Two of these hold up a 5 mm stone tray that juts 190.5 mm from an upright board. Taking the stone's underside and the board's outer face as datums, the board's top edge is 10 mm down, and it has pilots for 4 mm pan-head screws 27.5 mm down, 12 mm either side of the centre line, and 60.5 mm down on it. An elastic adhesive layer of 2.5 mm lies under the stone. A sofa's arm may pass 45 mm below the stone and 10 mm from the board. The rated worst case is 7.2 N m on one piece, from a weight at the tray's corner, and 11.6 N m must not bend it for good. Dry rooms, 4,000 a year.

A flat strip with one bend does this job. At 4,000 a year, laser cutting and a press brake need no special tool. The material is mild steel S235, 3 mm thick and 50 wide, tumbled and powder coated.

The leg is 70 mm long. Its upper screws pull and its lower end presses on the board 45 mm below them, so 11.6 N m puts about 130 N on each upper screw.

The two upper holes make the weakest section: 40 x 3² / 6 = 60 mm³, or 193 MPa at 11.6 N m against a yield of 235.

The arm reaches 120 mm and stops 70.5 short of the stone's edge, out of sight. The bend has an inside radius of 4, and the holes are well clear of it. They are 5 mm wide, so the screws do not fight the tray's height. Free corners are rounded to 6 mm.

CAD program (CadQuery, mm):

```python
"""Bracket. The heel is at the origin: the arm runs along -x under z = 0, and the leg hangs down beside x = 0."""

import cadquery as cq

BRACKET_ARM = 120
BRACKET_LEG = 70
BRACKET_W = 50
BRACKET_T, BEND_R, BRACKET_CORNER, BRACKET_HOLE_D = 3, 4, 6, 5
BRACKET_HOLES = [(-12, 25), (12, 25), (0, 58)]  # across, and down from the top of the arm

section = [
    (0, 0),
    (-BRACKET_ARM, 0),
    (-BRACKET_ARM, -BRACKET_T),
    (-BRACKET_T, -BRACKET_T),
    (-BRACKET_T, -BRACKET_LEG),
    (0, -BRACKET_LEG),
]

part = (
    cq.Workplane("XZ")
    .polyline(section)
    .close()
    .extrude(BRACKET_W / 2, both=True)
    .edges(cq.selectors.NearestToPointSelector((-BRACKET_T, 0, -BRACKET_T)))
    .fillet(BEND_R)
    .edges("|Y and >X and >Z")
    .fillet(BEND_R + BRACKET_T)
    .edges("|Z and <X")
    .fillet(BRACKET_CORNER)
    .edges("|X and <Z")
    .fillet(BRACKET_CORNER)
)

holes = (
    cq.Workplane("YZ")
    .pushPoints([(across, -down) for across, down in BRACKET_HOLES])
    .circle(BRACKET_HOLE_D / 2)
    .extrude(-BRACKET_T)
)

result = part.cut(holes)
```
